80,000 a year: a hand screw that clamps a sliding stop to the edge of a table, worked in gloves and without tools.

Datum is the outer face of the washer it bears on, 12 mm across with a 6.4 mm hole. Inward lie the washer, the stop and the table's edge, then an M6 nut whose thread runs from about 5 to 9.6 mm deep, with open space behind it.

It is turned by a separate flat steel wing, 3 mm thick and 10 mm wide with a round end, which reaches 31 mm from a 3 mm spring pin, 10 mm long. Your piece holds that pin. The wing must stand straight out to spin the screw past the ledge, and fold 90° to either side, without touching the washer, to serve as a lever for the last part of a turn. A ledge on the stop runs 10 mm below the screw's axis.

A hand gives about 60 N at the wing's tip. Dust and damp.

With the wing folded over, sixty newtons at 31 mm is 1.9 N·m, which gives about 1.5 kN of clamping in an M6 thread, or 77 MPa on its stress area. Plain cold-heading steel, C10C, carries that easily, and heading wastes almost nothing at 80,000 a year.

The stud is 12 mm long, so it passes right through the nut. Above it a collar, 10 mm across and 16 mm long, bears on the washer and turns well clear of the ledge.

A 3.3 mm slot across the collar takes the wing, and the pin crosses it 12 mm up. Folded over, the wing's edge is 7 mm above the washer. The slot stops at 6.5 mm, so the wing's round end has 0.5 mm to turn in and solid metal remains beneath.

The slot is cut after heading, the thread is rolled and ends 1 mm short of the collar, and the pin hole is drilled. Zinc plating finishes it.

The model, in CadQuery:

```python
"""Fence screw. M6; the collar bears at z = 0, and its slot takes the lever."""

import cadquery as cq

STUD_L = 12
COLLAR_D, COLLAR_L, LEVER_SEAT, LEVER_SLOT = 10, 16, 6.5, 3.3
LEVER_Z = 12
LEVER_PIN = 3

stud = cq.Workplane("XY").circle(3).extrude(-STUD_L)
collar = cq.Workplane("XY").circle(COLLAR_D / 2).extrude(COLLAR_L)
slot = (
    cq.Workplane("XY", origin=(0, 0, LEVER_SEAT))
    .rect(2 * COLLAR_D, LEVER_SLOT)
    .extrude(COLLAR_L)
)
pin_hole = (
    cq.Workplane("XZ", origin=(0, 0, LEVER_Z))
    .circle(LEVER_PIN / 2)
    .extrude(COLLAR_D, both=True)
)

result = stud.union(collar).cut(slot).cut(pin_hole)
```
